Wanted: the hollow shaft of a wrist joint's motor. It drives the gear's cam with up to 0.93 N m at 3950 rpm.

Along it, from the cam's end:
- The cam has a 22 mm pocket, 3 deep, and four M2.5 screws on a 17 circle that reach 3 into the shaft.
- 4 to 8: the lip of a 22 mm grease seal, which dealers renew with the rotor left in place.
- 9 to 13: bearing 20 x 27 x 4.
- 13 to 28: rotor, 18 bore, bonded.
- 32.8 to 37.8: bearing 15 x 24 x 5.
- From 38.3: brake hub, 15 bore, with two M2.5 set screws at 48.8, 90° apart.

An 8 mm tube, which turns only with the slow output, runs through the middle. Its seal (12 x 3) sits flush in the cam's end, and its bearing (12 x 3.5) starts at 37.7. The shaft may be 53 long. Three go into each arm, 2,400 a year.

Everything on this shaft must run true to the cam, so all outer seats are turned in one chucking. The material is 42CrMo4, bought at 30 HRC. Only the seal's track needs more, and it is induction hardened before grinding.

The outside steps down toward the rear: 22, 20, 18, 15. Bearings, rotor and hub all slide on from that end, each past seats smaller than its own. The front has no flange. Its 22 mm end is both the cam's pilot and the seal's track, so once the cam is unscrewed the seal draws off forward.

Inside, the bore is 10, which clears the tube by 1 mm. It opens to 12 for the seal in front and for the bearing behind. The M2.5 threads at the front keep 1.25 mm of metal on either side.

Two flats, 0.5 deep, take the set screws, so their burrs can't jam the hub. About 1 mm of wall remains under them, enough for screws of this size. The shaft is 51.7 long.

The model, in CadQuery:

```python
"""Small motor shaft, along z. z = 0 is where the joint's two axes cross; the cam's end lies at z = -22.5, so add 22.5 to z for the brief's lengths."""

import math
import cadquery as cq

EDGE = 0.3  # broken edge and lead-in
PILOT_PLAY = 0.04
REGISTER_PLAY = 0.01  # least play in each of the four fits between cam and circular spline, which together let the cam stand 0.02 off its axis
BEARING_FIT = 0.01  # k5, ground
BEARING_PLAY = 0.01  # the front and tail outer rings are bonded, the rear one floats
DRILL_POINT = 140
PITCH = 0.45  # M2.5

MOUTH_DEPTH = 2
SEAL_WIDTH = 4
BEARING_LIP = 1
END_PLAY = 0.2
FLAT_DEPTH = 0.5
DISC_HEIGHT = 4.3
DISC_THICKNESS = 1.5
LINING = 0.5
COLLAR_HEIGHT = DISC_HEIGHT + DISC_THICKNESS + LINING
HUB_SCREW_ANGLES = (160, 250)
SHAFT_TOP = 11.2
TAIL_SEAT_DEPTH = 14

# Shaft seats: diameters and widths
seal_bore = 22
front_bearing_bore, front_bearing_width = 20, 4
rear_bearing_bore, rear_bearing_width = 15, 5
tube_seal_outside, tube_seal_width = 12, 3
tail_bearing_outside = 12
rotor_seat = 18
shaft_bore = 10
hub_seat = rear_bearing_bore
cam_seat = (3, 3)  # depth of the cam's pocket for the shaft's end, and the web that its screws pass
screw_count, screw_thread, screw_length, screw_circle, screw_start = 4, 2.5, 6, 17, 45

# Joint
nose = 45.5
roller_width = 10
cup_depth = 11.5  # how deep the cup lies in the roller bearing
cup_length = 26.5
stator_width = 14
winding = 4
rotor_sleeve = 1
rear_pilot = 3
rear_plate = 4.5

# Heights along the shaft
roller_front = -nose + MOUTH_DEPTH
roller_back = roller_front + roller_width
cup_foot = roller_back - cup_depth
gear_back = cup_foot + cup_length
cup_end = gear_back - 1
cam_face = cup_end - cam_seat[0]
front_bearing = gear_back + SEAL_WIDTH + BEARING_LIP
hub_end = front_bearing + front_bearing_width
stack_front = hub_end + rotor_sleeve
stack_back = stack_front + stator_width
rear_bearing = stack_back + winding + 1
rear_seat = rear_bearing + rear_pilot
deck = rear_seat + rear_plate  # top of the rear plate
bearing_top = rear_bearing - END_PLAY + rear_bearing_width
shaft_end = deck + SHAFT_TOP

# The cam's pilot with the seal's track, and the seats of front bearing, rotor, rear bearing and brake hub.
pilot_r = (seal_bore - REGISTER_PLAY) / 2
front_r = (front_bearing_bore + BEARING_FIT) / 2
rotor_r = (rotor_seat - PILOT_PLAY) / 2
rear_r = (rear_bearing_bore + BEARING_FIT) / 2
hub_r = (hub_seat - PILOT_PLAY) / 2
rotor_start = hub_end - END_PLAY
rear_start = rear_bearing - END_PLAY
hub = bearing_top - END_PLAY

# The seats of the wire tube's seal and tail bearing, and the bore between them.
seal_r = tube_seal_outside / 2
bore_r = shaft_bore / 2
tail_r = tail_bearing_outside / 2 + BEARING_PLAY
seal = cam_face + tube_seal_width
tail = shaft_end - TAIL_SEAT_DEPTH

piece = (
    cq.Workplane("XZ")
    .polyline([
        # outside, rising
        (pilot_r - EDGE, cam_face),
        (pilot_r, cam_face + EDGE),
        (pilot_r, front_bearing - EDGE),
        (pilot_r - EDGE, front_bearing),
        (front_r, front_bearing),
        (front_r, rotor_start - EDGE),
        (front_r - EDGE, rotor_start),
        (rotor_r, rotor_start),
        (rotor_r, rear_start - EDGE),
        (rotor_r - EDGE, rear_start),
        (rear_r, rear_start),
        (rear_r, hub),
        (hub_r, hub),
        (hub_r, shaft_end - EDGE),
        (hub_r - EDGE, shaft_end),
        # bores, falling
        (tail_r + EDGE, shaft_end),
        (tail_r, shaft_end - EDGE),
        (tail_r, tail),
        (bore_r + EDGE, tail),
        (bore_r, tail - EDGE),
        (bore_r, seal + EDGE),
        (bore_r + EDGE, seal),
        (seal_r, seal),
        (seal_r, cam_face + EDGE),
        (seal_r + EDGE, cam_face),
    ])
    .close()
    .revolve(360, (0, 0, 0), (0, 1, 0))
)

# Flats for the brake hub's screws
flat = (
    cq.Workplane("XY")
    .box(2, hub_seat, SHAFT_TOP, centered=(False, True, False))
    .translate((hub_seat / 2 - FLAT_DEPTH, 0, deck + COLLAR_HEIGHT))
)
for angle in HUB_SCREW_ANGLES:
    piece = piece.cut(flat.rotate((0, 0, 0), (0, 0, 1), angle))

# Cam threads
depth = round(screw_length - cam_seat[1] + 1.5 * PITCH + 0.3, 1)
drill_r = (screw_thread - PITCH) / 2
drill_depth = depth + 1.6 * PITCH
drill_tip = drill_depth + drill_r / math.tan(math.radians(DRILL_POINT / 2))
thread = (
    cq.Workplane("XZ", origin=(0, 0, cam_face))
    .polyline([
        (0, 0),
        (screw_thread / 2, 0),
        (screw_thread / 2, depth),
        (drill_r, depth),
        (drill_r, drill_depth),
        (0, drill_tip),
    ])
    .close()
    .revolve(360, (0, 0, 0), (0, 1, 0))
)
threads = (
    cq.Workplane("XY")
    .polarArray(screw_circle / 2, screw_start, 360, screw_count)
    .eachpoint(lambda spot: thread.val().moved(spot))
)

result = piece.cut(threads)
```
